- Job: a swept trim fin that fills the view between a toy vehicle's deck and its track.
- Datum: the axis of the inner of two upright snap pins. The second pin stands 8 mm further out.
- Both pins suit 4.9 mm holes in 7.8 mm of material, with counterbores 6.2 x 0.8 mm. Heights count from the middle of that thickness.
- The deck's edge lies 4.3 mm inward of the datum.
- A gun pod swings above, from 4.1 mm up. The track runs below, its top 13 mm down, from 16 mm outward.
- Under both pins lies a beam 7.4 mm wide, its top 4.1 mm down. Where the fin lies behind the pins, this beam is the pod's arm and runs on outward past the fin.
- The same piece is used ahead of the pins on one side and, turned half round, behind them on the other.
- A child may lift the toy by it: 5.4 N.
- Rounded edges. 100,000 a year.

The pod leaves only 4.1 mm above the datum, so the fin starts flat at 3.9 mm and then curves down over the track on a 26 mm radius. At its outer edge, 16.8 mm out, the top has fallen about 7 mm and still stands well above the track. The inner edge stops 3.9 mm from the datum, short of the deck.

The plate is 1.3 mm thick and reaches about 42 mm from the pins along the vehicle. Under its edge runs a rim 2.2 mm thick, which stiffens the free end and looks solid. It is about 2 mm wide at the outer and far edges, and broader beside the deck and the pins. Over the pod's arm it clears the beam by 0.5 mm.

The rim is rounded to 0.6 mm above, below and on its inner side. Left square, the bare skin would end in a corner of about 44° under the outer edge, where fingers hook in for a lift. Rounded above and below, that skin would keep only 0.1 mm of side for the parting. The rim keeps 1 mm, and the parting runs there, just above the lower rounding.

Two bosses bring the full 7.8 mm to the pins. The outer one also rises above the falling skin, so that its pin can snap. A rib between the pins runs out under the plate and carries a lift into the bosses.

ABS is injection moulded in two halves whose parting follows the curve. All holes point the way the mould opens, so it needs no slides. A shallow field and a seam are decoration.

The model, in build123d:

```python
"""Left fin. It is drawn with pin holes at y = 0 and U, reaching out along +y; the last step mirrors it, so that the finished piece has them at y = 0 and -U and reaches out along -y."""

import math
from functools import cache
from build123d import *

U = 8  # hole pitch
THICK = 7.8  # a piece of one module, along its holes
WIDE = 7.4  # a beam, across its holes
THIN = 3.8  # a piece of half a module
HOLE, HOLE_LAND = 4.9, 2.4  # pin hole of the system; it is straight this far to each side of its middle
CBORE, CBORE_DEEP = 6.2, 0.8
DRAFT = 0.8
FIN_OUTLINE = [(4.5, -3.9), (-5, -3.9), (-8, 0), (-22, 0), (-23, -3.2), (-43.5, -3.2), (-28.5, 16.8), (-8, 16.8), (4.5, 11)]  # from its inner hole
FIN_FLAT, FIN_RADIUS, FIN_FALL, FIN_WALL, FIN_EDGE = -1, 26, 52, 1.3, 0.6
FIN_FIELD, FIN_SEAM = [(-38, -0.8), (-29.5, -0.8), (-24, 13.5), (-27.3, 13.5)], [(-28.5, -4), (-20, 18)]  # a sunk field inside the rim, and the seam behind it
FIN_SUNK, FIN_LIP = 0.3, 2.2  # how deep both lie, and how thick the rim is
FIN_POCKET = [(0, 2), (0, 10.9), (-8.4, 14.8), (-27.5, 14.8), (-37.1, 2)]  # inside the rim, from below
FROM_TOP = (Align.CENTER, Align.CENTER, Align.MAX)


def polar(length, angle):
    return length * math.cos(math.radians(angle)), length * math.sin(math.radians(angle))


def lean(high):
    """By how much a drafted wall leans over that height."""
    return abs(high) * math.tan(math.radians(DRAFT))


@cache
def pin_hole(deep=THICK):
    """A pin hole with both counterbores, about the origin along z: a straight land in the middle, and draft beyond it."""
    half, floor = deep / 2, deep / 2 - CBORE_DEEP
    with BuildPart() as hole:
        with BuildSketch(Plane.XZ):
            Polygon((0, 0), (HOLE / 2, 0), (HOLE / 2, HOLE_LAND), (HOLE / 2 + 2 * lean(floor - HOLE_LAND), floor), (CBORE / 2 - 3 * lean(CBORE_DEEP), floor),
                    (CBORE / 2, half), (CBORE / 2, half + CBORE_DEEP), (0, half + CBORE_DEEP), align=None)
            mirror(about=Plane.XZ)
        revolve(axis=Axis.Z)
    return hole.part


def drafted_rib(y, thick, root, tip):
    """A long rib along x, thick at z = root, that narrows toward z = tip."""
    narrow = thick / 2 - lean(tip - root)
    with BuildPart() as rib:
        with BuildSketch(Plane.YZ):
            Polygon((y - thick / 2, root), (y + thick / 2, root), (y + narrow, tip), (y - narrow, tip), align=None)
        extrude(amount=10 * U, both=True)
    return rib.part


def fin_line(deep):
    """The fin's top from the front, or a line so deep under it: where it starts, where it starts to fall, a point on the fall, its tip."""
    fall = [polar(FIN_RADIUS - deep, 90 - k * FIN_FALL / 2) for k in range(3)]
    return [(-U, THICK / 2 - deep)] + [(FIN_FLAT + y, THICK / 2 - FIN_RADIUS + z) for y, z in fall]


def fin_layer(top, under):
    """What lies between two depths under the fin's top."""
    above, below = fin_line(top), fin_line(under)
    with BuildPart() as layer:
        with BuildSketch(Plane.YZ):
            with BuildLine():
                Polyline(below[1], below[0], above[0], above[1])
                ThreePointArc(*above[1:])
                Line(above[3], below[3])
                ThreePointArc(*below[1:])
            make_face()
        extrude(amount=6 * U, both=True)
    return layer.part


side = -1

with BuildPart() as part:
    with BuildSketch() as plan:
        Polygon(*FIN_OUTLINE[::-1], align=None)
        fillet([v for v in plan.vertices() if v.Y > U], 6)
        fillet([v for v in plan.vertices() if v.Y < 1], 1.5)
    extrude(amount=U, both=True)
    add(fin_layer(0, FIN_LIP), mode=Mode.INTERSECT)
    sides = [face for face in part.faces() if abs(face.normal_at().Z) < 0.01]
    skins = [face for face in part.faces() if abs(face.normal_at().Z) > 0.5]  # top and underside
    fillet([edge for face in skins for edge in face.edges() if any(edge in other.edges() for other in sides)], FIN_EDGE)
    with BuildSketch() as pocket:  # inside the rim it is thinner
        Polygon(*FIN_POCKET, align=None)
        fillet(pocket.vertices(), 1.5)
    add(extrude(amount=U, both=True, mode=Mode.PRIVATE) & fin_layer(FIN_WALL, U / 2), mode=Mode.SUBTRACT)
    fillet([edge for face in part.faces() for mouth in face.inner_wires() for edge in mouth.edges()], FIN_EDGE)  # the rim's inner edge
    with BuildSketch() as sunk:
        Polygon(*FIN_FIELD, align=None)
        fillet(sunk.vertices(), 0.6)
        with BuildLine():
            Line(*FIN_SEAM)
        trace(line_width=0.5)
    add(extrude(amount=U, both=True, mode=Mode.PRIVATE) & fin_layer(-1, FIN_SUNK), mode=Mode.SUBTRACT)
    with BuildSketch(Plane.XY.offset(-THICK / 2)):
        with Locations((0, 0), (0, U)):
            Circle(WIDE / 2)
        with Locations((0, U / 2)):
            Rectangle(3, U / 2)
    add(extrude(amount=THICK, taper=-DRAFT, mode=Mode.PRIVATE) & fin_layer(FIN_WALL / 2, 1.5 * U))
    with Locations((0, U, THICK / 2)):
        Cone(WIDE / 2 + lean(THIN), WIDE / 2, THIN, align=FROM_TOP)
    with BuildSketch(Plane.XZ):  # rib
        skin, end = THICK / 2 - FIN_WALL - 0.8, FIN_FIELD[1][0]
        Polygon((0, skin + 1), (end, skin + 1), (end, skin), (-U / 2, skin - 4), (0, skin - 4), align=None)
    add(extrude(amount=U, both=True, mode=Mode.PRIVATE) & drafted_rib(U / 2, FIN_WALL, THICK / 2, -U))
    with Locations((0, 0, 0), (0, U, 0)):
        add(pin_hole(), mode=Mode.SUBTRACT)
    if side < 0:
        mirror(about=Plane.XZ, mode=Mode.REPLACE)

result = part.part
```
